A pool robot's propeller needs a housing that lets water in from the sides, guides it out forward, and keeps leaves and string from the blades. Datum: motor's face on the shaft axis, outward positive, mm.
- Mounting: flat cap at 2.8, with a centring ring 39.6 across and 1.2 high. Two 2.9 screws at (22, −15) and (−22, 15).
- Propeller: 34.6 across, from 12 to 22; its nut and shaft end at 27.
- Outlet: a 35 bore in a wall that curves back to both sides on about 105 radius. The wall's inner face is at 28.2 on the axis and leans 1.5°, nearer the motor toward the top (y is up). Come close to it without touching.
- Flow: 65 L/min at 4,100 rpm, 60 of them through a filter with 0.18 mm openings.
- The owner should see a caught string without unscrewing anything.
- Chlorinated water; 100,000 a year.

Clear polycarbonate shows what is caught and is tough beside a spinning blade.

A foot ring 3 mm thick takes the two screws. From it ten bars, 2.8 mm thick, lean in to the shroud, and their feet centre on the cap's ring. They leave side windows 8.7 mm high, about 850 mm² in all, so water enters at 1.3 m/s. The gaps between bars are about 10 mm: they stop broad leaves, while string, thin twigs and small leaves can still get in. The filter ahead of the pump keeps most of these back.

The shroud starts at 14.5 mm and closes to 35.8 mm across, 0.6 mm from the blade tips, which limits the flow back round them. Its mouth is cut to the wall's curve with a gap of 0.4 mm in the upper half, growing to 1.4 mm at the bottom. That is about 80 mm² in all beside the outlet's 960, so nearly all the water leaves through the outlet. The mould's halves part on a cone through the middle of the bars, so no slides are needed.

The two screws also let the guard go on turned half round, and a mouth that followed the wall's lean all the way down would then overlap the wall by 0.6 mm at the top. So the lower half of the mouth is cut back to mirror the upper half, by up to 1.0 mm at the bottom, and the guard clears the wall either way.

The model, in CadQuery:

```python
"""Guard."""

import math
import cadquery as cq

WALL = 3.4
PASS = {2.9: 3.4, 3.5: 4}  # clearance hole for each size of screw
HINGE_Z = 176.5
BULKHEAD_Y, BULKHEAD_R = 86, 108  # the outlet wall's outer face at the height HINGE_Z: distance from the cleaner's middle, and radius
PUMP_Z = 154
MOTOR_Y = 55
CAP_R, CAP_T, CAP_EAR, GUARD_T = 22.7, 2.8, (22, 15), 3
SHROUD_AT, SHROUD_R, THROAT, BARS = 14.5, 18, 24, 10
GUARD_RING, SHROUD_OUT = (SHROUD_R + 2.8, CAP_T + GUARD_T), (SHROUD_R + 1.8, SHROUD_AT)  # the bars run through these two edges


def tan(degrees):
    return math.tan(math.radians(degrees))


def post(radius, root, tip, draft=1.0):
    """A round boss or core pin along z, with that radius at its root, drafted toward its tip."""
    length = abs(tip - root)
    cone = cq.Solid.makeCone(radius, radius - length * tan(draft), length, cq.Vector(0, 0, root), cq.Vector(0, 0, tip - root))
    return cq.Workplane(obj=cone)


def slab(width, length, root, tip, draft=1.0):
    """A rib, pad or pocket along z, with those sizes at its root, drafted toward its tip."""
    less = abs(tip - root) * tan(draft)
    return (
        cq.Workplane("XY", origin=(0, 0, root))
        .rect(width, length)
        .workplane(offset=tip - root)
        .rect(width - 2 * less, length - 2 * less)
        .loft(ruled=True)
    )


def passage(screw, mouth, end):
    """The clearance hole for that size of screw."""
    return post(PASS[screw] / 2 + 0.04, mouth, end)


def mouth_room(gap):
    """All that lies behind the outlet's curved wall, by that gap; below the shaft it mirrors the upper half, so that the guard fits either way round."""
    reach, middle = 40, BULKHEAD_R - WALL - gap + (HINGE_Z - PUMP_Z) * tan(1.5)
    end = middle - reach * tan(1.5)
    return (
        cq.Workplane("XY", origin=(0, 0, BULKHEAD_Y - BULKHEAD_R - MOTOR_Y))
        .polyline([(0, -reach), (end, -reach), (middle, 0), (end, reach), (0, reach)])
        .close()
        .revolve(360, (0, 0), (0, 1))
    )


def guard_ears():
    x, y = CAP_EAR
    return [(x, -y), (-x, y)]


def eared(radius, root, tip, ears):
    """A disc with those of the pump's screw ears."""
    disc = post(radius, root, tip)
    for x, y in ears:
        angle = math.degrees(math.atan2(y, x))
        disc = disc.union(post(3.9, root, tip).translate((x, y, 0)))
        disc = disc.union(slab(7, 7.4, root, tip).translate((CAP_R, 0, 0)).rotate((0, 0, 0), (0, 0, 1), angle))
    for x, y in ears:
        disc = disc.cut(passage(2.9, tip, root).translate((x, y, 0)))
    return disc


(r0, z0), (r1, z1) = GUARD_RING, SHROUD_OUT
slant = cq.Vector(r1 - r0, 0, z1 - z0)
bar = cq.Workplane(obj=cq.Solid.makeCylinder(1.4, 2.9 * slant.Length, cq.Vector(r0, 0, z0) - slant * 0.5, slant))

guard = (
    eared(CAP_R + 0.2, CAP_T, z0, guard_ears())
    .cut(post(r0 + GUARD_T * tan(3), CAP_T, z0, 3))
    .union(post(r1, z1, 32, 0.7))
)
for k in range(BARS):
    guard = guard.union(bar.rotate((0, 0, 0), (0, 0, 1), k * 360 / BARS))

bore = (
    cq.Workplane("XZ")
    .polyline([
        (0, CAP_T),
        (SHROUD_R + 1.9, CAP_T),
        (SHROUD_R + 0.9, z1),
        (SHROUD_R, z1 + 1.5),
        (SHROUD_R - 0.1, THROAT),
        (SHROUD_R + 0.1, 33),
        (0, 33),
    ])
    .close()
    .revolve(360, (0, 0), (0, 1))
)
below = cq.Workplane("XY", origin=(0, 0, CAP_T)).rect(80, 80).extrude(-10)

result = guard.cut(bore).cut(below).intersect(mouth_room(0.4))
```
